Design the fixed upper shell of a motor that turns a tractor's steering wheel. Heights are from the drive's underside.

- Lower cover: seam at 16 mm, 164 mm spigot up to 19.5 mm, six M4 screws from 0° on a 157 mm circle, 1.5 mm O-ring.
- Stator: 150 mm across, 45.5 to 70.5 mm high; windings reach 7.5 mm further.
- Bearing 65 x 7, from 62 mm up, held both ways; 72 x 8 shaft seal above it.
- Rotor: a cup, 45.5 mm inside radius; hub up to 54 mm.
- Turning flange, 84 mm across, underside at 80.5 mm; spokes sweep at 83.5 mm.
- Button M16 x 1 at 210°, 29 mm high; socket M20 x 1.5 at 330°, 32 mm high.
- Guard forks: 4.9 mm slots at 30, 150 and 270°, 80 mm out, from 44 mm up.

Torque 18 N m, heat 38 W, IP65, 20,000 a year.

The shell must centre stator and bearing on one axis, shed heat and keep water out. At 20,000 a year that suits die-cast A380, with the seats bored in one chucking.

The wall is about 4 mm thick and leans 1° for release; the roof is 3 mm and ends at 82 mm, 1.5 mm under the spokes. Twelve lands bridge the gap between wall and stator. Six run down to the spigot and take the M4 threads. Six stop at 44 mm, which frees the wall below for the ports and gives the guard's forks a foot.

The bearing boss hangs inside the rotor's cup and ends at 56 mm, 2 mm above the hub. A shoulder above and a ring groove below hold the bearing. The flange dips into a recess of 44 mm radius, which shields the seal from direct spray.

Flat pads inside the wall give button and socket at least 7 mm of thread, and spot faces outside seat their sealing rings.

CAD program (build123d, mm):

```python
"""Motor housing."""

import functools
import math
from build123d import *

MOTOR_R = 86
SEAM = 16
MOTOR_TOP = 82
MOTOR_DRAFT = 1
SEAM_GAP = 0.15  # the halves seat on their screw bosses, so the seam stays open
STOCK, CAST_FILLET = 0.5, 0.8  # on the machined faces of die castings, and in their corners
SPIGOT_R, SPIGOT_TOP = 82, 19.5
O_RING_DEPTH = 1.15
O_RING_WIDTH = 2.1
CASE_SCREW_R = 78.5
CASE_SCREWS = range(0, 360, 60)
MOTOR_PORTS = {"button": (210, 29, 85, 16), "socket": (330, 32, 84.5, 20)}  # angle, height, radius of the seat, thread
PORT_PAD, PORT_RIM = 77.5, 2.5  # flat pads inside the wall give the threads 7 mm; the spot faces' width
RECESS_R, RECESS_Z = 44, 79.5  # the shaft's flange dips into the housing
STATOR_D = 150
STACK = 25
STACK_TOP = 70.5
BOND = 0.03
UPPER_BEARING = (50, 65, 7)
UPPER_SEAL = (55, 72, 8)
UPPER_BEARING_Z = 62
BOSS_END = 56
SEAL_DEPTH, SPIRAL_T, SPIRAL_GROOVE_R = 8.3, 1.25, 34
FLOOR_T = 3
LAND_FOOT, LAND_W = STACK_TOP - STACK - 1.5, 4.5  # the housing's short lands
UP, DOWN = (Align.CENTER, Align.CENTER, Align.MIN), (Align.CENTER, Align.CENTER, Align.MAX)


def tan(degrees):
    return math.tan(math.radians(degrees))


def polar(radius, degrees):
    return radius * math.cos(math.radians(degrees)), radius * math.sin(math.radians(degrees))


def corners(points):
    """For each corner (x, y) or (x, y, radius) of a closed outline: the point, or its arc's start, middle and end."""
    out = []
    for before, here, after in zip(points[-1:] + points[:-1], points, points[1:] + points[:1]):
        p = Vector(*here[:2])
        if len(here) < 3:
            out.append((p,))
            continue
        a, b = (Vector(*before[:2]) - p).normalized(), (Vector(*after[:2]) - p).normalized()
        half = math.acos(a.dot(b)) / 2
        leg = here[2] / math.tan(half)
        out.append((p + a * leg, p + (a + b).normalized() * here[2] * (1 / math.sin(half) - 1), p + b * leg))
    return out


def outline(*points):
    """The face inside corners (x, y) or (x, y, radius)."""
    ends, edges = corners(points), []
    for here, after in zip(ends, ends[1:] + ends[:1]):
        if len(here) == 3:
            edges.append(Edge.make_three_point_arc(*here))
        edges.append(Edge.make_line(here[-1], after[0]))
    face = Face(Wire(edges))
    return face if face.normal_at().Z > 0 else -face


def section(*points):
    """A half section (radius, z) to revolve about z."""
    return Plane.XZ * outline(*points)


def inside_corners(part):
    """The sharp edges where two faces meet in a hollow."""
    faces_at, found = {}, []
    for face in part.faces():
        for edge in face.edges():
            faces_at.setdefault(edge, []).append(face)
    for edge, faces in faces_at.items():
        a, b = (face.normal_at(edge @ 0.5) for face in (faces[0], faces[-1]))
        if a.dot(b) < 0.9 and part.is_inside(edge @ 0.5 + (a - b).normalized() * 0.05):
            found.append(edge)
    return found


def drilled(d, depth, tap=None, tap_depth=0):
    """A blind hole from z = 0 down, with its drill point; a thread stands at its major diameter."""
    mouth = ((tap / 2, 0), (tap / 2, -tap_depth), (d / 2, -tap_depth)) if tap else ((d / 2, 0),)
    return Solid.revolve(section((0, 0), *mouth, (d / 2, -depth), (0, -depth - d / 2 * tan(20))), 360, Axis.Z)


def port(name):
    """The seat of the button or the socket; z points out of the housing."""
    angle, z, seat, _ = MOTOR_PORTS[name]
    return Rot(0, 0, angle) * Pos(seat, 0, z) * Rot(0, 90, 0)


TAPPED = {3: (2.5, 7, 3, 5.8), 4: (3.3, 12.5, 4, 10), 5: (4.2, 10.4, 5, 8.9), 6: (5, 13, 6, 10.5)}  # drill, its depth, thread, its depth
MOUTH, UPPER_SHOULDER, UPPER_SEAL_FLOOR = SEAM + SEAM_GAP, UPPER_BEARING_Z + UPPER_BEARING[2], RECESS_Z - SEAL_DEPTH
STATOR_R, UPPER_R, UPPER_SEAL_R, HOUSING_NECK_R, SPIRAL_GROOVE_W = STATOR_D / 2 + BOND, UPPER_BEARING[1] / 2, UPPER_SEAL[1] / 2, 30.2, SPIRAL_T + 0.15
STATOR_SEAT = ((SPIGOT_R + O_RING_WIDTH, MOUTH), (SPIGOT_R + O_RING_WIDTH, SEAM + O_RING_DEPTH), (SPIGOT_R + 0.3, SEAM + O_RING_DEPTH), (SPIGOT_R, SEAM + O_RING_DEPTH + 0.3),
               (SPIGOT_R, SPIGOT_TOP), (STATOR_R + 0.4, SPIGOT_TOP), (STATOR_R + 0.4, STACK_TOP - STACK - 1), (STATOR_R, STACK_TOP - STACK), (STATOR_R, STACK_TOP))
UPPER_SEAT = ((UPPER_R + 0.6, BOSS_END), (UPPER_R, BOSS_END + 0.6), (UPPER_R, UPPER_SHOULDER), (HOUSING_NECK_R, UPPER_SHOULDER), (HOUSING_NECK_R, UPPER_SEAL_FLOOR))
UPPER_SEAL_SEAT = ((UPPER_SEAL_R + 0.35, RECESS_Z), (UPPER_SEAL_R, RECESS_Z - 1), (UPPER_SEAL_R, UPPER_SEAL_FLOOR))


@functools.cache
def housing_casting():
    mouth, roof, shoulder, seal_r, bearing_r, seal_floor = MOUTH - STOCK, MOTOR_TOP - FLOOR_T, UPPER_SHOULDER, UPPER_SEAL_R, UPPER_R, UPPER_SEAL_FLOOR
    with BuildPart() as casting:
        revolve(section(
            (MOTOR_R, mouth), (MOTOR_R - (MOTOR_TOP - mouth) * tan(MOTOR_DRAFT), MOTOR_TOP, 5), (RECESS_R + 0.3, MOTOR_TOP), (RECESS_R, RECESS_Z, 0.8),
            (seal_r - 0.3, RECESS_Z), (seal_r - 0.7, seal_floor + STOCK, 0.8), (29.6, seal_floor + STOCK), (29.4, shoulder + 1), (29.6, shoulder - STOCK),
            (bearing_r - 0.8, shoulder - STOCK, 0.8), (bearing_r - 0.3, BOSS_END - STOCK), (37.8, BOSS_END - STOCK, 1), (39, RECESS_Z - FLOOR_T, 2),
            (46, RECESS_Z - FLOOR_T, 1), (47.5, roof, 1), (80.6, roof, 2), (SPIGOT_R - 0.3, mouth)), Axis.Z)
        # Twelve lands carry the stator: six run down to the mouth as screw bosses, six end in its shoulder.
        for turn, foot, width, edge in ((0, SPIGOT_TOP - STOCK, 7.6, ((74.2, roof + 1),)), (30, LAND_FOOT, LAND_W, ((73, roof + 1), (73.2, STACK_TOP - STOCK), (74.3, STACK_TOP - STOCK)))):
            with BuildPart(mode=Mode.PRIVATE) as land:
                root = width / 2 + (roof - foot) * tan(0.8)
                extrude(Plane.YZ * outline((-width / 2, foot), (width / 2, foot), (root, roof + 1), (-root, roof + 1)), MOTOR_R, dir=(1, 0, 0))
                revolve(section((75.3, SEAM), (83, SEAM), (82, roof + 1), *edge), Axis.Z, mode=Mode.INTERSECT)
            with PolarLocations(0, len(CASE_SCREWS), turn):
                add(land.part)
        with BuildPart(mode=Mode.PRIVATE) as pad:
            foot = SPIGOT_TOP - STOCK
            extrude(section((PORT_PAD, foot), (MOTOR_R, foot), (MOTOR_R, roof + 1), (PORT_PAD - (roof - foot) * tan(0.8), roof + 1)), 30, both=True)
            revolve(section((70, SEAM), (83, SEAM), (82, roof + 1), (70, roof + 1)), Axis.Z, mode=Mode.INTERSECT)
        for angle, *_ in MOTOR_PORTS.values():
            add(pad.part, rotation=(0, 0, angle))
        fillet(inside_corners(casting.part), CAST_FILLET)
    return casting.part


with BuildPart() as housing:
    add(housing_casting())
    revolve(section((60, 0), (90, 0), (90, MOUTH), *STATOR_SEAT, (60, STACK_TOP)), Axis.Z, mode=Mode.SUBTRACT)
    revolve(section((0, 50), (45, 50), (45, BOSS_END), *UPPER_SEAT, *reversed(UPPER_SEAL_SEAT), (0, RECESS_Z)), Axis.Z, mode=Mode.SUBTRACT)
    with Locations((0, 0, UPPER_BEARING_Z)):  # the retaining ring's groove
        Cylinder(SPIRAL_GROOVE_R, SPIRAL_GROOVE_W, align=DOWN, mode=Mode.SUBTRACT)
    with Locations(*[Pos(*polar(CASE_SCREW_R, a), SPIGOT_TOP) * Rot(180, 0, 0) for a in CASE_SCREWS]):
        add(drilled(*TAPPED[4]), mode=Mode.SUBTRACT)
    for name, (_, _, seat, d) in MOTOR_PORTS.items():
        with Locations(port(name)):  # tapped, and spot-faced for a sealing ring
            Cylinder(d / 2 + PORT_RIM, 3, align=UP, mode=Mode.SUBTRACT)
            Cylinder(d / 2, seat - PORT_PAD + 1, align=DOWN, mode=Mode.SUBTRACT)

result = housing.part
```
